Hub of the lower chain idler in a robot's lift; 60 a year.

- It joins two bought 12B plate wheels, which turn together with their teeth in line, because the two chains are clamped side by side, link for link. Each has 26 teeth, is 11 mm wide, and has a 60 mm bore and four clearance holes for M6 on a 76 mm circle.
- The wheels' middle planes lie 17.5 mm to each side of the hub's middle.
- It turns on a fixed 20 mm axle in two 6004 bearings (20 × 42 × 12 mm). Spacers hold the bearings' outer faces 46 mm apart.
- Speed: up to about 97 rpm, in both directions.
- Normally it carries only the chains' slack-side tension. If the arm jams while it is driven down, both chains together pull up to 8 kN across the axle.
- The wheels wear and must be replaceable.

Concentric seats matter most, because two wheels out of true would pull the chains unevenly. A turned C45 hub gives all of them round one axis.

The wheels' inner faces are 24 mm apart, so a 92 mm flange of that width stands between them and sets the spacing. Each wheel centres on a 60 mm spigot and is held by four M6 screws. The threads run right through the flange, which has room for about 9 mm of screw from each side.

The screws also keep the teeth in line. If they were equally spaced, a quarter turn would be 6.5 teeth, so a wheel could be screwed on half a tooth, or 9.5 mm, out of step, and the chains would then pull unevenly. The threads therefore stand 80° and 100° apart by turns, and a wheel takes all four screws only in its right place or half a turn from it, which is 13 whole teeth. The wheels' designer is asked for holes at the same angles, with a tooth gap midway between the two holes of each 80° pair; either face can then go outward. The holes' clearance still lets each wheel turn about 0.6 mm either way at the teeth, so whoever fits them lays a 12 mm bar in a gap of both wheels while tightening the screws. Worn wheels are replaced in pairs.

The bearings sit in 42 mm seats, 12 mm deep, flush with the hub's 46 mm width. The 36 mm bore between them leaves a 3 mm shoulder for the outer rings. In a jam each bearing sees 4 kN, under a 6004's static rating of about 5 kN. The wall between bearing and wheel is 9 mm. The hub is blackened.

The model, in build123d:

```python
"""Idler hub."""

import math
from build123d import *

def polar(r, angle, at=(0, 0)):
    return at[0] + r * math.cos(math.radians(angle)), at[1] + r * math.sin(math.radians(angle))


def bolt_circle(d, count, start=0, at=(0, 0)):
    return [polar(d / 2, start + 360 * k / count, at) for k in range(count)]


B6004 = (20, 27, 42, 12)  # bore, inner ring, outside, width
LEAD = 0.5  # lead-in on seats, spigots and shaft ends
PLAY = 0.04  # off the shaft in a pilot or slip fit
GRIP = 0.02  # of a bearing in its seat
CHAIN_Y = 17.5
TOOTH_W = 11
SPROCKET_W = 2 * CHAIN_Y + TOOTH_W
# The idler: two plate wheels on one hub; screws 80 and 100 degrees apart, so that no wheel goes on half a tooth out
WHEEL_BORE, WHEEL_SCREWS, IDLER_HUB = 60, [*bolt_circle(76, 2, 40), *bolt_circle(76, 2, 140)], 92
CUT = Mode.SUBTRACT
STANDING = (Align.CENTER, Align.CENTER, Align.MIN)


def barrel(d, z0, z1, points=((0, 0),), plane=Plane.XY, mode=Mode.ADD):
    with Locations(*[plane.location * Pos(x, y, min(z0, z1)) for x, y in points]):
        Cylinder(d / 2, abs(z1 - z0), align=STANDING, mode=mode)


def holes(points, d, mouth, end, plane=Plane.XY, lead=0):
    """Holes from the face at mouth to the depth end, with a 45 degree lead-in or countersink."""
    barrel(d, mouth, end, points, plane, CUT)
    if lead:
        with Locations(*[plane.location * Pos(x, y, mouth) * Rot(180 * (end < mouth), 0, 0) for x, y in points]):
            Cone(d / 2 + lead, d / 2, lead, align=STANDING, mode=CUT)


def section(points, lead=()):
    """Half the section of a turned piece from (diameter, z) corners; those numbered in lead are chamfered."""
    with BuildSketch(Plane.XZ) as half:
        outline = Polygon(*[(d / 2, z) for d, z in points], align=None)
        if lead:
            chamfer([outline.vertices().sort_by_distance((points[k][0] / 2, points[k][1], 0))[0] for k in lead], LEAD)
    return half.sketch


IDLER_BORE = 36


def bearing_seats(width):
    """Two 6004 seats with a shoulder between them."""
    holes([(0, 0)], IDLER_BORE, width / 2, -width / 2)
    for side in (-1, 1):
        holes([(0, 0)], B6004[2] - GRIP, side * width / 2, side * (width / 2 - B6004[3]), lead=LEAD)


HUB_OUTLINE = [(0, SPROCKET_W / 2), (WHEEL_BORE - PLAY, SPROCKET_W / 2), (WHEEL_BORE - PLAY, SPROCKET_W / 2 - TOOTH_W), (IDLER_HUB, SPROCKET_W / 2 - TOOTH_W)]

with BuildPart() as hub:
    revolve(section([*HUB_OUTLINE, *[(d, -z) for d, z in HUB_OUTLINE[::-1]]], (1, 6)), Axis.Z)
    bearing_seats(SPROCKET_W)
    holes(WHEEL_SCREWS, 6, HUB_OUTLINE[-1][1], -HUB_OUTLINE[-1][1])

result = hub.part
```
